This part covers the fan motor on top of a window cleaning robot of at most 1.2 kg, lets the fan's air out and is what the user holds. Datum: the deck's top face, z = 0, on the fan's axis; x runs along the body.

- Deck: 2 mm thick and flat to y = ±40. Four 3.2 mm holes at (±72, ±18), each in a round seat 6.9 mm wide and 1.5 mm high. Screws of 2.9 x 9.5 mm come up from below.
- Fan motor: 35.8 mm across, its can up to z = 15.5, its solder tags to z = 19.5 within 16 mm of the axis.
- Air chimney and kerb: 52.2 mm across, up to z = 3.
- Keep clear of a button and a power socket beyond x = -90, and of a lamp beyond x = 100.
- Height: no more than 30 mm.
- Air: 3.5 l/s out, not into the holding hand.
- One hand must lift the robot securely, also when wet.
- 50,000 a year.

The motor's tags set the height. They end at 19.5 mm, the lowest roof over them is at 20.8 mm, and with the raised crown panel the cap stands 25 mm high.

It is injection-moulded ABS with walls of about 2 mm: a dome of about 180 x 74 mm at the foot. A smooth dome would slip from wet fingers, so each flank has a recess 60 mm long and 8 mm high. Its ledge gives the fingertips a 2.4 mm flat hold with a broken edge. The recess walls are 62 mm apart, which one hand spans. They are shaped to draw sideways, so each needs a slide in the mould.

Air leaves through 16 slots, 7 x 5 mm, along the foot on both sides of the recesses, clear of the fingers. Together they open about 515 mm², so 3.5 l/s passes at 6.8 m/s.

Four bosses stand in the deck's seats. The screws come from inside, take 7.5 mm of thread and leave no heads outside.

The model, in CadQuery:

```python
"""Cap. The dark grip that covers the fan motor and lets its air out.

Heights count from the window pane, so the deck's top face, the brief's z = 0, is at z = 70 here.
"""

import math
import cadquery as cq

THICKNESS = 95
WALL = 2
DRAFT = 0.6
Z_DECK = 70
CAP_LENGTH, CAP_WIDTH, CAP_RISE, Z_CAP_CENTRE, CAP_SECTIONS = 90, 37.5, 30, 66, 9
PANEL_L, PANEL_W, PANEL_END_W, PANEL_H = 118, 28, 22, 2.2  # raised on the crown
GRIP_L, GRIP_Y, GRIP_LEDGE, GRIP_WALL, Z_GRIP = 60, 31, 2.4, 1.6, 78  # a recess for the fingers in each flank of the cap
SCREW = dict(d=2.9, length=9.5, head_d=5.5, head_h=2.4, pilot=2.3, clear=3.2, boss=6.2)
CAP_SCREWS = [(72, 18), (72, -18), (-72, 18), (-72, -18)]
VENTS, FIRST_VENT, VENT_PITCH, VENT_W, VENT_H = 4, 38.5, 9, 7, 5


def polar(radius, angle):
    return radius * math.cos(math.radians(angle)), radius * math.sin(math.radians(angle))


def each_side(tool):
    """Half a turn repeats one flank's features on the other."""
    return tool.rotate((0, 0, 0), (0, 0, 1), 180).add(tool)


def boss(screw, root, tip):
    """A screw boss that has its nominal diameter at the tip, with the cored hole of a thread-forming screw and its lead-in."""
    r, outer = screw["pilot"] / 2 + 0.04, screw["boss"] / 2
    taper = (root - tip) * math.tan(math.radians(DRAFT))
    return (
        cq.Workplane("XZ")
        .polyline([(r + 0.4, tip), (outer, tip), (outer + taper, root), (r - taper, root), (r, tip + 0.4)])
        .close()
        .revolve(360, (0, 0, 0), (0, 1, 0))
    )


def crown_panel(inset):
    end, side, corner = PANEL_L / 2 - inset, PANEL_W / 2 - inset, PANEL_END_W / 2 - inset
    plan = cq.Sketch()
    for way in (-1, 1):
        plan.arc((-end, way * corner), (0, way * side), (end, way * corner))
        plan.segment((way * end, -corner), (way * end, corner))
    plan.assemble().vertices().fillet(3.5 - inset)
    return (
        cq.Workplane("XY", origin=(0, 0, THICKNESS - PANEL_H - inset))
        .placeSketch(plan)
        .extrude(PANEL_H, taper=3)
        .edges(">Z")
        .fillet(0.6)
    )


def cap_body(inset, foot):
    """The dome from the height foot, lofted through level sections between an ellipse and a rectangle."""
    rise = CAP_RISE - inset
    first, last = (math.asin((z - Z_CAP_CENTRE) / rise) for z in (foot, THICKNESS - PANEL_H - inset))
    sections = []
    for k in range(CAP_SECTIONS):
        climb = first + (last - first) * k / (CAP_SECTIONS - 1)
        size, z = math.cos(climb), Z_CAP_CENTRE + rise * math.sin(climb)
        a, b, full = (CAP_LENGTH - inset) * size**0.3, (CAP_WIDTH - inset) * size, 2.2 + 1.2 * size**4
        bulge = lambda v: math.copysign(abs(v) ** (2 / full), v)
        points = [cq.Vector(a * bulge(x), b * bulge(y), z) for x, y in (polar(1, 7.5 + 15 * n) for n in range(24))]
        edge = cq.Edge.makeSpline(points, periodic=True, parameters=list(range(25)))
        sections.append(cq.Wire.assembleEdges([edge]))
    return cq.Workplane(obj=cq.Solid.makeLoft(sections)).union(crown_panel(inset))


def cap_vents():
    """Exhaust slots along the foot of both flanks, clear of the fingers."""
    vent = (
        cq.Workplane("XZ", origin=(0, -26, 0))
        .polyline([
            (-VENT_W / 2, Z_DECK - 1),
            (VENT_W / 2, Z_DECK - 1),
            (VENT_W / 2 - 0.4, Z_DECK + VENT_H),
            (-VENT_W / 2 + 0.4, Z_DECK + VENT_H),
        ])
        .close()
        .extrude(19)
        .edges("|Y and >Z")
        .fillet(1)
        .val()
    )
    places = [(way * (FIRST_VENT + k * VENT_PITCH), 0) for way in (-1, 1) for k in range(VENTS)]
    return each_side(cq.Workplane("XY").pushPoints(places).eachpoint(lambda loc: vent.moved(loc), True))


def cap_grip():
    """The recess in one flank, under whose ledge the fingertips hook; the ledge's edge is broken."""
    sections = []
    for deep, rise in ((0, 0), (GRIP_LEDGE, 0.1), (GRIP_LEDGE + 0.5, 0.7), (CAP_WIDTH, 2)):
        half, top = GRIP_L / 2 + deep * math.tan(math.radians(2)), Z_GRIP + rise
        sections.append(
            cq.Workplane("XZ", origin=(0, GRIP_Y + deep, 0))
            .moveTo(-half, Z_DECK)
            .lineTo(half, Z_DECK)
            .lineTo(half, top - 2)
            .tangentArcPoint((-2, 2))
            .lineTo(-half + 2, top)
            .tangentArcPoint((-2, -2))
            .close()
            .val()
        )
    return cq.Workplane(obj=cq.Solid.makeLoft(sections, True))


def cap_room():
    """The cap's hollow, round its four bosses and the walls behind its recesses."""
    post = boss(SCREW, Z_DECK + 17, Z_DECK).val()
    bosses = cq.Workplane("XY").pushPoints(CAP_SCREWS).eachpoint(lambda loc: post.moved(loc), True)
    backing = (
        cq.Workplane("XY", origin=(0, 0, Z_GRIP + 8))
        .moveTo(0, GRIP_Y - GRIP_WALL)
        .rect(GRIP_L + 2 * GRIP_WALL, 2 * CAP_WIDTH - GRIP_Y + GRIP_WALL, centered=(True, False))
        .extrude(Z_DECK - Z_GRIP - 8, taper=DRAFT)
    )
    return cap_body(WALL, Z_DECK - 1).cut(bosses.add(each_side(backing)))


result = (
    cap_body(0, Z_DECK)
    .cut(cap_room())
    .cut(cap_vents().add(each_side(cap_grip())))
)
```
